Twenty-four rollers, 6.5 mm across on 3 mm pins, carry a shell of 55 mm radius through 160°, and this part holds them still in a fixed seat of 62 mm radius and 94 mm length. From the shell's axis, the seat's middle and floor line, the pins lie at 58.25 mm radius, every 10° from −55° to 55°, in two rows ending 37 mm out; rollers are 32 mm long, but 20 mm at −25°, −15° and −5°. A pinion, its support and a hook fill −8 to 20 mm across a line at −20°, from −9 to 12.5 mm along, followed by a 4 mm shaft at 60.5 mm radius; a boss stands in the seat from 42.9 mm along, −10 to 0 mm across the same line. Two 2 mm shoes stand at −79.5°, 3 to 7 mm in front, on 2 mm pins, ±3.5 mm across at 58.3 mm; M3 threads wait at 10° and 50°, and a 20 mm wide slot lies 36 to 66 mm to the left. One roller may carry 85 N; 25 yearly.

Rollers in a loose cage would carry it about 75° round during a 160° turn and out of its seat. This one is fixed by two countersunk M3 screws and a key in the seat's slot.

Laser-sintered PA12 gives the many pockets without tooling. Sintered holes are not true enough to set the rollers on one circle, so the pin holes are drilled and reamed to 3.03 mm in a jig, from both ends.

The rings start at 55.6 mm radius, 0.6 mm clear of the shell; the bars between rollers drop to 57.5 mm. Pockets are 7.5 mm wide and leave 0.3 mm at each roller end. At 85 mm, the length gives each long pin support beyond both roller ends.

A window clears the pinion and hook, with a groove for the shaft. The left side rises into an arm that carries the two shoes. Ramps at the rims lead the shell onto the rollers during assembly.

The model, in build123d:

```python
"""Cage.

The shell's axis is y and runs from the hand (front) to the elbow; the seat's middle is at y = 63.
The floor line lies toward -z; angles count from it, positive toward +x. The keeper is the hook beside the pinion.
"""

import math
from build123d import *

HOLDER_R = 71
HOOP_Y = 63  # middle of the seat
SEAT_R = 62
SEAT_L = 94
MOTOR_RECESS_W = 19
CYLINDER_R = 55
BORE_R = 50
HOOP_W = 20
PLAY = 0.25  # round printed faces
ROOM = 0.4  # round what passes into a printed pocket
TRACK_Y = HOOP_Y - 5
TRACK_R = 51.4
MODULE = 1
RING_TEETH = 108  # of the whole wheel
PINION_TEETH = 13
SHIFT = 0.3  # plus on the pinion, minus on the band
DRIVE_A = -20  # the shaft passes under two rollers
DRIVE_R = MODULE * (RING_TEETH + PINION_TEETH) / 2
PINION_R = MODULE * (PINION_TEETH / 2 + 1 + SHIFT)
ROLLER_D = 6.5
ROLLER_L = 32
SHORT_ROLLER_L = 20  # beside the keeper and the pinion
ROLLER_SPAN = 74  # over both rows
ROLLER_PITCH = 10
ROLLER_STATIONS = 12
ROLLER_R = CYLINDER_R + ROLLER_D / 2
ROLLER_END_PLAY = 0.3
SHORT_PIN_L = 28
PIN_HOLE_D = 3.03  # reamed; the pin is bonded at its outer end
PIN_SINK = 1
CAGE_R = 55.6
CAGE_L = 85
CAGE_A = 67
CAGE_RAMP = (62, 58.6)  # leads the shell onto the rollers: angle at its start, radius at the cage's end
CAGE_BAR_R = 57.5
CAGE_BAR_A = 63
CAGE_POCKET_W = 7.5
CAGE_WEB_A = (-30, 0)  # the full-height webs beside the drive's window
CAGE_KEY_A = (-62, -39)
CAGE_KEY_H = 1.5
CAGE_ARM = (58, 65.5, -88)  # rises in the motor slot, fills it against fingers and stays 3 clear of the teeth: radii, angle
CAGE_SCREW_AS = (10, 50)
CAGE_SCREW_R = 55.9
KEEPER_X = (-7, 20)  # of its foot, from the pinion's axis
SHOE_T = 2
SHOE_R = (TRACK_R + PLAY, 61)
SHOE_A = 6.5  # each way
SHOE_HOLES = ((-3.5, 58.3), (3.5, 58.3))  # across, and from the main axis
RIM_SHOE_A = -79.5
SHOE_PIN = (2, 10, 2.03)  # ISO 2338: diameter, length, reamed hole
SHOE_SLIP = 0.1
LUG_Y = (72, 75.5)
SHAFT_D = 4
M3_CLEAR = 3.4
M3_CSK = 6.72  # ISO 10642
SEAT_Y = (HOOP_Y - SEAT_L / 2, HOOP_Y + SEAT_L / 2)
CAGE_Y = (HOOP_Y - CAGE_L / 2, HOOP_Y + CAGE_L / 2)
SIDES = (-1, 1)  # hand side and elbow side of the seat's middle
STATIONS = [ROLLER_PITCH * (k - (ROLLER_STATIONS - 1) / 2) for k in range(ROLLER_STATIONS)]
SHORT_ROLLERS = [(a, side) for side in SIDES for a in STATIONS if CAGE_WEB_A[0] < a < CAGE_WEB_A[1]]
LONG_ROLLERS = [(a, side) for side in SIDES for a in STATIONS if (a, side) not in SHORT_ROLLERS]
LOW = (Align.CENTER, Align.CENTER, Align.MIN)


def polar(r, angle):
    return r * math.sin(math.radians(angle)), -r * math.cos(math.radians(angle))


def across(y):
    return Plane.XZ.offset(-y)


def station(angle, r):
    """On the radius at that angle: x across, y along the axis, z toward the axis."""
    return Rot(0, -angle, 0) * Pos(0, 0, -r)


def inward(angle, r, y):
    return station(angle, r) * Pos(0, y, 0)


def lengthwise(x, y, z, way=1):
    """z along the main axis, toward the elbow or (way -1) the hand; x away from the main axis."""
    return Plane((x, y, z), x_dir=(0, 0, -1), z_dir=(0, way, 0)).location


DRIVE = station(DRIVE_A, DRIVE_R)
SHOE_PIN_PLACES = [station(RIM_SHOE_A, r) * lengthwise(x, HOOP_Y - HOOP_W / 2 + PLAY, 0) for x, r in SHOE_HOLES]


def sector(r0, r1, a0, a1):
    mid = (a0 + a1) / 2
    with BuildSketch() as ring:
        with BuildLine():
            ThreePointArc(polar(r0, a0), polar(r0, mid), polar(r0, a1))
            Line(polar(r0, a1), polar(r1, a1))
            ThreePointArc(polar(r1, a1), polar(r1, mid), polar(r1, a0))
            Line(polar(r1, a0), polar(r0, a0))
        make_face()
    return ring.sketch


def along(sketch, y0, y1, mode=Mode.ADD):
    """Extrudes a cross-section along the main axis."""
    return extrude(across(y0) * sketch, amount=y1 - y0, dir=(0, 1, 0), mode=mode)


def block(xs, ys, zs, place=Location(), mode=Mode.ADD):
    with Locations(place * Pos(*(sum(pair) / 2 for pair in (xs, ys, zs)))):
        Box(*(abs(b - a) for a, b in (xs, ys, zs)), mode=mode)


def about(middle, length):
    return middle - length / 2, middle + length / 2


def pin_place(angle, side):
    return station(angle, ROLLER_R) * lengthwise(0, HOOP_Y + side * (CAGE_L / 2 - PIN_SINK), 0, -side)


def pocket_y(side, length):
    return about(HOOP_Y + side * (ROLLER_SPAN - length) / 2, length + 2 * ROLLER_END_PLAY)


PIN_HOLES = [*[(a, side, CAGE_L / 2) for a, side in LONG_ROLLERS], *[(a, side, PIN_SINK + SHORT_PIN_L + 1) for a, side in SHORT_ROLLERS]]

radial = (DRIVE_R - HOLDER_R, DRIVE_R - BORE_R)
key = about(HOOP_Y, HOOP_W - 2 * PLAY)
with BuildPart() as cage:
    along(sector(CAGE_R, SEAT_R, -CAGE_A, CAGE_A), *CAGE_Y)
    with BuildSketch(across(CAGE_Y[1])):
        Polygon(polar(CAGE_R, CAGE_RAMP[0]), polar(CAGE_RAMP[1], CAGE_A), polar(CAGE_RAMP[1], CAGE_A + 1), polar(BORE_R, CAGE_A), align=None)
        mirror(about=Plane.YZ)
    extrude(amount=CAGE_L, dir=(0, -1, 0), mode=Mode.SUBTRACT)
    for side in SIDES:  # the bars lie lower than the rings
        along(sector(BORE_R, CAGE_BAR_R, -CAGE_BAR_A, CAGE_BAR_A), *pocket_y(side, SHORT_ROLLER_L), Mode.SUBTRACT)
        for arc in ((-CAGE_BAR_A, CAGE_WEB_A[0]), (CAGE_WEB_A[1], CAGE_BAR_A)):
            along(sector(BORE_R, CAGE_BAR_R, *arc), *pocket_y(side, ROLLER_L), Mode.SUBTRACT)
    for rollers, length in ((LONG_ROLLERS, ROLLER_L), (SHORT_ROLLERS, SHORT_ROLLER_L)):
        for a, side in rollers:
            block(about(0, CAGE_POCKET_W), pocket_y(side, length), radial, station(a, DRIVE_R), Mode.SUBTRACT)

    # Key for the motor slot, and the arm with the rim shoes' slot
    along(sector(ROLLER_R + ROLLER_D / 2 + ROOM, SEAT_R + CAGE_KEY_H, *CAGE_KEY_A), *key)
    along(sector(*CAGE_ARM, CAGE_KEY_A[0]), *key)
    along(sector(CAGE_R, SEAT_R, CAGE_ARM[2], -CAGE_A), key[0], HOOP_Y)
    block(about(0, 2 * (polar(SHOE_R[1], SHOE_A)[0] + PLAY)), about(TRACK_Y, 2 * (SHOE_T + SHOE_SLIP)), (-SHOE_R[1] - PLAY, 0),
          station(RIM_SHOE_A, 0), Mode.SUBTRACT)

    # Window for keeper, pinion and bearing lug, and the shaft's way
    block((-PINION_R - ROOM, KEEPER_X[1] + ROOM), (HOOP_Y - MOTOR_RECESS_W / 2, LUG_Y[1] + ROOM), radial, DRIVE, Mode.SUBTRACT)
    block(about(0, SHAFT_D + 2 * ROOM), (LUG_Y[1], SEAT_Y[1]), (radial[0], SHAFT_D / 2 + ROOM), DRIVE, Mode.SUBTRACT)
    block(about(0, CAGE_POCKET_W), pocket_y(1, SHORT_ROLLER_L), radial, DRIVE, Mode.SUBTRACT)

    # Pins and screws
    for a, side, depth in PIN_HOLES:
        with Locations(pin_place(a, side) * Pos(0, 0, -PIN_SINK)):
            Cylinder(PIN_HOLE_D / 2, depth, align=LOW, mode=Mode.SUBTRACT)
    with Locations(*SHOE_PIN_PLACES):
        Cylinder(SHOE_PIN[2] / 2, HOOP_W, align=LOW, mode=Mode.SUBTRACT)
    with Locations(*[inward(a, CAGE_SCREW_R, HOOP_Y) for a in CAGE_SCREW_AS]):
        CounterSinkHole(M3_CLEAR / 2, M3_CSK / 2, SEAT_R - BORE_R, 90)
        Cylinder(M3_CSK / 2, 1, align=LOW, mode=Mode.SUBTRACT)

result = cage.part
```
